This suction cup, nominal 30 mm at the lip, lifts 1 kg at -60 kPa with twice that as holding force, sees up to -80 kPa, takes up 15 mm of height under load and meets faces tilted by 15 degrees, some of them lightly oiled; 20,000 are needed a year. It hangs on a metal fitting: below the underside of its hexagon come a stem of 4.4 mm, 5.5 mm long, and a flange of 6.6 mm, 4.3 mm high, whose last 3.5 mm taper to 3 mm. A removable ring, 4 mm high and 13.6 mm outside, locks the cup with its top level with that underside; its bore is 10.4 mm, with a 9.6 mm rib 2.5 to 2.9 mm down, and the lip may lie at most 54 mm below the hexagon.

Oil points to nitrile, transfer moulded in one piece over a solid core. The lip is 31.2 mm with a 0.8 mm land, so 688 mm² x 0.06 = 41 N; half of that is twice the load.

Three 30 mm crests at a 10.4 mm pitch make the cup 46 mm high. A fourth would make 56.4 mm and break the limit. The flanks are 1.3 mm thick, and the waists thicken inward to between 2.6 and 3 mm, as hoops against caving in when the load pulls the folds open. Their 11.3 mm inside still stretches over the core's 24.7 mm crests, by 118%.

The neck's bore is 4 mm, which squeezes the stem and seals. A pocket of 6.8 mm takes the flange. The 9.4 mm collar swells to 9.6 mm on the stem and fills the ring's rib, which snaps under three lugs of 10.2 mm.

The model, in build123d:

```python
"""Cup 30."""

import math
from typing import NamedTuple
from build123d import *

class Thread(NamedTuple):
    d: float
    pitch: float
    relief: float  # diameter of the undercut that keeps the gasket
    gasket: float  # the gasket's outside diameter, thickness and edge radius
    gasket_t: float
    gasket_r: float
    gasket_bore: float  # of its steel core, which clears the thread
    gasket_lip: float  # bore of the thin rubber lip that keeps it in the undercut


class Adapter(NamedTuple):
    """From the cup's end up: flange, stem, hexagon, undercut, thread."""
    thread: Thread
    bore: float
    flange: float
    flange_h: float
    tip: float  # a cone under the flange enters the neck with this end, and opens it
    nose_h: float
    stem: float
    stem_h: float
    flats: float
    corners: float  # the hexagon's corners are turned to this diameter
    hex_foot: float  # diameter at which the hexagon's lower bevel starts
    hex_h: float
    relief_h: float
    thread_h: float  # with the undercut

    @property
    def hex_z(self):
        return self.flange_h + self.stem_h

    @property
    def seat_z(self):
        return self.hex_z + self.hex_h

    @property
    def length(self):
        return self.seat_z + self.thread_h


class Ring(NamedTuple):
    d: float
    h: float
    bevel: float
    bore: float
    rib: float  # bore and height of the inner step that catches under the cup's lugs
    rib_h: float

    @property
    def bore_z(self):
        """The rib flares to the bore at 45 degrees, so that fingers can lift the ring over the lugs."""
        return self.rib_h + (self.bore - self.rib) / 2


M5 = Thread(d=5, pitch=0.8, relief=4, gasket=6.8, gasket_t=0.8, gasket_r=0.1, gasket_bore=5.1, gasket_lip=4.4)  # lip
ADAPTER_M5 = Adapter(M5, flats=7, corners=8, hex_foot=6.8, hex_h=5, relief_h=1.2, thread_h=5,  # the lock ring slides over this hexagon
                     bore=2, flange=6.6, flange_h=4.3, tip=3, nose_h=3.5, stem=4.4, stem_h=5.5)
RING_LARGE = Ring(d=13.6, h=4, bevel=0.8, bore=10.4, rib=9.6, rib_h=1.5)  # rib
NITRILE_LAND = 0.8  # nitrile fills no finer lip


class Neck(NamedTuple):
    d: float
    bore: float  # as moulded: about a tenth under the stem, which it seals on
    grip: float  # length of that bore
    pocket: float  # room under it for the flange or barb that holds the cup
    floor: float = 0  # depth of a conical floor in that room, where the neck's top has no hexagon to bear on or a thin waist lies under it
    mouth: float = 0.55  # lead-in chamfer
    top_r: float = 0.5
    collar: float = 0  # the lock ring's seat; a plain neck has none
    collar_h: float = 0
    lugs: float = 0  # diameter over the collar's lugs
    taper: float = 0  # by which the collar thins from its lugs to its top

    @property
    def top_d(self):
        return self.collar - self.taper if self.collar else self.d


class Cup(NamedTuple):
    """Outside diameters, and heights above the lip."""
    lip: float
    throat: float  # the waist next to the lip
    throat_z: float
    waist: float
    root_r: float  # radius in a waist
    crests: int
    crest: float
    crest_z: float  # of the lowest crest
    pitch: float
    crown_r: float  # radius on a crest
    neck: Neck
    neck_z: float
    height: float
    wall: float
    roof_z: float  # where the bellows' inside ends
    land: float = 0.25  # the lip tapers to its edge, and stands on a land of this width
    fold_r: float = 0.25  # radius inside a crest
    hoop_r: float = 0  # a tight radius inside each waist, which thickens it into a hoop
    band: float = 0  # straight land on a crest
    bead: float = 0  # how far a crest's rim stands out of its flanks
    tuck: tuple = ()  # diameter and height of a last waist right under the neck


FLANGE_PLAY = 0.2
POCKET_M5 = ADAPTER_M5.flange + FLANGE_PLAY
BORE_M5 = 4
NECK_30 = Neck(12, BORE_M5, ADAPTER_M5.stem_h, POCKET_M5, collar=9.4, collar_h=RING_LARGE.h, lugs=10.2)
CUP_30 = Cup(lip=31.2, throat=19.8, throat_z=5.3, waist=17.4, root_r=1.6, crests=3, crest=30, crest_z=10.1, pitch=10.4,
             crown_r=0.65, bead=0.75, neck=NECK_30, neck_z=38, height=46,
             wall=1.3, fold_r=0.5, hoop_r=0.6, land=NITRILE_LAND, roof_z=35.2)  # the hoops keep folds that the load pulls open from caving in
LIP_EDGE = 0.4  # height of the lip's edge
POCKET_R = 0.4  # on the pocket's corners
BEAD_BLEND_R, BEAD_RISE = 0.8, 0.05  # the hollow between a bead and its flank, and by how much it clears the bead
SHOULDER_R = 0.5  # where the shoulder meets the neck
TUCK_R, HEEL_R = 0.4, 0.9  # in the waist under a neck, and on the neck's lower edge
STEP_R = 0.5  # on the neck's step
LUGS, LUG_ARC = 3, 56
LUG_Z = RING_LARGE.rib_h  # where a lug starts, above the neck's step
LUG_LAND, LUG_DEPTH = 0.2, 0.8
LUG_RAMP = 30  # degrees to the axis


def heading(a, b):
    """Direction of the straight that runs tangent from bend a to bend b."""
    dr, dz = b[0] - a[0], b[1] - a[1]
    return math.atan2(dz, dr) - math.asin((b[2] - a[2]) / math.hypot(dr, dz))


def rubber_section(bends):
    """A half section of straights and tangent arcs, closed along the axis.
    A bend is (r, z, radius): its centre, and a radius that is + round a crest, - in a waist and 0 at a corner."""
    bends = [(0, bends[0][1], 0), *bends, (0, bends[-1][1], 0)]
    with BuildSketch(Plane.XZ) as half:
        with BuildLine():
            before = None
            for a, b in zip(bends, bends[1:]):
                way = heading(a, b)
                straight = Line(*[(r + radius * math.sin(way), z - radius * math.cos(way)) for r, z, radius in (a, b)])
                if a[2]:
                    TangentArc(before @ 1, straight @ 0, tangent=before % 1)
                before = straight
            Line(bends[-1][:2], bends[0][:2])
        make_face()
    return half.sketch


def turned_section(corners, rounded=()):
    """A half section through corners (diameter, z); rounded lists (corner, radius)."""
    with BuildSketch(Plane.XZ) as half:
        with BuildLine():
            Polyline([(d / 2, z) for d, z in corners], close=True)
        make_face()
        for (d, z), radius in rounded:
            fillet(half.vertices().sort_by_distance((d / 2, z, 0))[0], radius)
    return half.sketch


def waists(cup):
    """The bends between the crests, from the one next to the lip to the one under the neck."""
    between = [(cup.waist, cup.crest_z + (k - 0.5) * cup.pitch, cup.root_r) for k in range(1, cup.crests)]
    last = (*cup.tuck, TUCK_R) if cup.tuck else (cup.neck.d, cup.neck_z, SHOULDER_R)
    return [(d / 2 + radius, z, -radius) for d, z, radius in [(cup.throat, cup.throat_z, cup.root_r), *between, last]]


def crest(cup, z):
    """The bends of the crest at height z: round, with a straight band, or with a bead."""
    crown = [(cup.crest / 2 - cup.crown_r, z + side * cup.band / 2, cup.crown_r) for side in ((-1, 1) if cup.band else (0,))]
    if not cup.bead:
        return crown
    under, over = [(cup.crest / 2 - cup.bead, z + side * (cup.crown_r + BEAD_RISE + BEAD_BLEND_R), -BEAD_BLEND_R) for side in (-1, 1)]
    return [under, *crown, over]


def flank_slope(cup, z, waist):
    """The angle at which the flank runs from that waist to the crest at z."""
    r, waist_z, radius = waist
    return heading((r, z - abs(z - waist_z), radius), crest(cup, z)[0])


def fold_reach(cup, z, waist):
    """How far out the bend inside the crest at z may lie, if the flank toward that waist keeps its wall."""
    r, waist_z, radius = waist
    slope = flank_slope(cup, z, waist)
    return r + (abs(z - waist_z) * math.cos(slope) + radius - cup.wall - cup.fold_r) / math.sin(slope)


def waist_inside(cup, z, waist):
    """The bend inside a waist next to the crest at z: at one wall's distance, or where the flanks run on into a hoop."""
    r, waist_z, radius = waist
    even = cup.wall - radius
    inside = cup.hoop_r or even
    return r - (even - inside) / math.sin(flank_slope(cup, z, waist)), waist_z, -inside


def cup_outside(cup):
    """Lip, folds, shoulder, neck and collar."""
    neck, top = cup.neck, cup.height
    throat, *upper = waists(cup)
    bends = [(cup.lip / 2, 0, 0), (cup.lip / 2, LIP_EDGE, 0), throat]
    for k, waist in enumerate(upper):
        bends += [*crest(cup, cup.crest_z + k * cup.pitch), waist]
    if cup.tuck:
        bends += [(neck.d / 2 - HEEL_R, cup.neck_z, HEEL_R)]
    if neck.collar:
        step_z = top - neck.collar_h
        bends += [(neck.d / 2 - STEP_R, step_z - STEP_R, STEP_R), (neck.collar / 2, step_z, 0)]
    if neck.taper:
        bends += [(neck.collar / 2, step_z + LUG_Z + LUG_LAND, 0)]
    bends += [(neck.top_d / 2 - neck.top_r, top - neck.top_r, neck.top_r), (neck.bore / 2, top, 0)]
    return rubber_section(bends)


def cup_inside(cup):
    """The air space: from the lip's land it follows the folds at one wall's distance, then narrows to pocket and neck bore."""
    neck, top, outer = cup.neck, cup.height, waists(cup)
    bends = [(cup.lip / 2 - cup.land, 0, 0)]
    for k in range(cup.crests):
        z = cup.crest_z + k * cup.pitch
        bends += [waist_inside(cup, z, outer[k]), (min(fold_reach(cup, z, waist) for waist in outer[k:k + 2]), z, cup.fold_r)]
    if cup.tuck and not neck.floor:
        bends += [waist_inside(cup, z, outer[-1])]
    catch_z = top - neck.grip
    if neck.floor:
        bends += [(neck.bore / 2 + POCKET_R, cup.roof_z, -POCKET_R), (neck.bore / 2, catch_z - neck.floor, 0),
                  (neck.pocket / 2 - POCKET_R, catch_z - neck.floor / 4, POCKET_R)]
    else:
        heel = POCKET_R if cup.tuck and cup.tuck[0] - 2 * cup.wall < neck.pocket else -POCKET_R
        bends += [(neck.pocket / 2 - heel, cup.roof_z, heel)]
    bends += [(neck.pocket / 2 - POCKET_R, catch_z - POCKET_R, POCKET_R), (neck.bore / 2, catch_z, 0),
              (neck.bore / 2, top - neck.mouth, 0), (neck.bore / 2 + neck.mouth, top, 0)]
    return rubber_section(bends)


def lug_section(cup):
    """A 45 degree catch beneath and a ramp on top for the lock ring; its root lies within the collar's wall."""
    neck = cup.neck
    z, root = cup.height - neck.collar_h + LUG_Z + (neck.lugs - neck.collar) / 2, neck.lugs - 2 * LUG_DEPTH
    ramp_h = LUG_DEPTH / math.tan(math.radians(LUG_RAMP))
    return turned_section([(root, z - LUG_DEPTH), (neck.lugs, z), (neck.lugs, z + LUG_LAND), (root, z + LUG_LAND + ramp_h)])


cup = CUP_30
hollow = True

with BuildPart() as part:
    revolve(cup_outside(cup), Axis.Z)
    if cup.neck.lugs:
        lug = revolve(lug_section(cup), Axis.Z, LUG_ARC, mode=Mode.PRIVATE)
        with PolarLocations(0, LUGS, start_angle=-LUG_ARC / 2):
            add(lug)
    if hollow:
        revolve(cup_inside(cup), Axis.Z, mode=Mode.SUBTRACT)

result = part.part
```
